A servo reads its output angle from a magnet on the end of a steel shaft. This part carries that magnet.

- Shaft end: 10 mm across, with a central 5 mm hole, 5 mm deep.
- Magnet: 6 mm across, 2.5 mm thick, magnetised across its diameter.
- Sensor: on the shaft's axis, its top 5.7 mm below the shaft's end. The magnet should run 0.5 to 3 mm above it, on centre.
- Around it: a fixed opening 17.6 mm wide. A bearing with a 10 mm bore is pushed over the holder and on to the shaft later.
- Motion: 20 rpm, no load beyond its own weight.
- Surroundings: dry, with some grease.
- Quantity: 3,000 a year.

Steel close behind the magnet would draw off part of its field, so the holder is aluminium and works as a spacer as well as a cup. It is a small round piece, turned from 6061 bar.

The body is 4.5 mm long, which brings the magnet's face to 1.2 mm above the sensor, well inside the allowed gap. With the magnet sunk flush, 2 mm of aluminium lies between its back and the shaft's end.

A spigot 4 mm long centres the holder in the shaft. Spigot and pocket each have 0.05 mm on the diameter for adhesive, so the magnet can sit off centre by only a few hundredths. The 9 mm body leaves a wall of about 1.5 mm round the magnet and lets the bearing pass over it.

CAD program (FreeCAD, mm):

```python
"""Magnet holder."""

import math
import FreeCAD as App
import Part
from FreeCAD import Vector

LEAD_IN = 0.3  # chamfer of bores and shaft ends
MAGNET_D, MAGNET_T, GLUE_GAP = 6, 2.5, 0.05
HOLDER_D, HOLDER_L, SPIGOT_D, SPIGOT_L = 9, 4.5, 5, 4


def section(points):
    """Half of a round piece's section, from (radius, z) points."""
    corners = [Vector(r, 0, z) for r, z in points]
    return Part.Face(Part.makePolygon(corners + corners[:1]))


def bore(d, mouth, floor, lead=LEAD_IN, point_d=0):
    """A hole from its chamfered mouth to its floor, which is flat or ends in the point of a drill of point_d."""
    way = math.copysign(1, floor - mouth)
    tip = [(point_d / 2, floor), (0, floor + way * point_d / 2 / math.tan(math.radians(59)))] if point_d else [(0, floor)]
    tip = [p for p in tip if p != (d / 2, floor)]
    profile = section([(0, mouth), (d / 2 + lead, mouth), *([(d / 2, mouth + way * lead)] if lead else []), (d / 2, floor), *tip])
    return profile.revolve(Vector(0, 0, 0), Vector(0, 0, 1), 360)


def holder_profile():
    """The magnet holder's outside, from the magnet's face to the spigot's end."""
    body, spigot, end = HOLDER_D / 2, (SPIGOT_D - GLUE_GAP) / 2, HOLDER_L + SPIGOT_L
    return [(body - LEAD_IN, 0), (body, LEAD_IN), (body, HOLDER_L), (spigot, HOLDER_L), (spigot, end - LEAD_IN), (spigot - LEAD_IN, end)]


profile = section([(0, 0), *holder_profile(), (0, HOLDER_L + SPIGOT_L)])
holder = profile.revolve(Vector(0, 0, 0), Vector(0, 0, 1), 360)
holder = holder.cut(bore(MAGNET_D + GLUE_GAP, 0, MAGNET_T))

result = holder
Part.show(result)
```
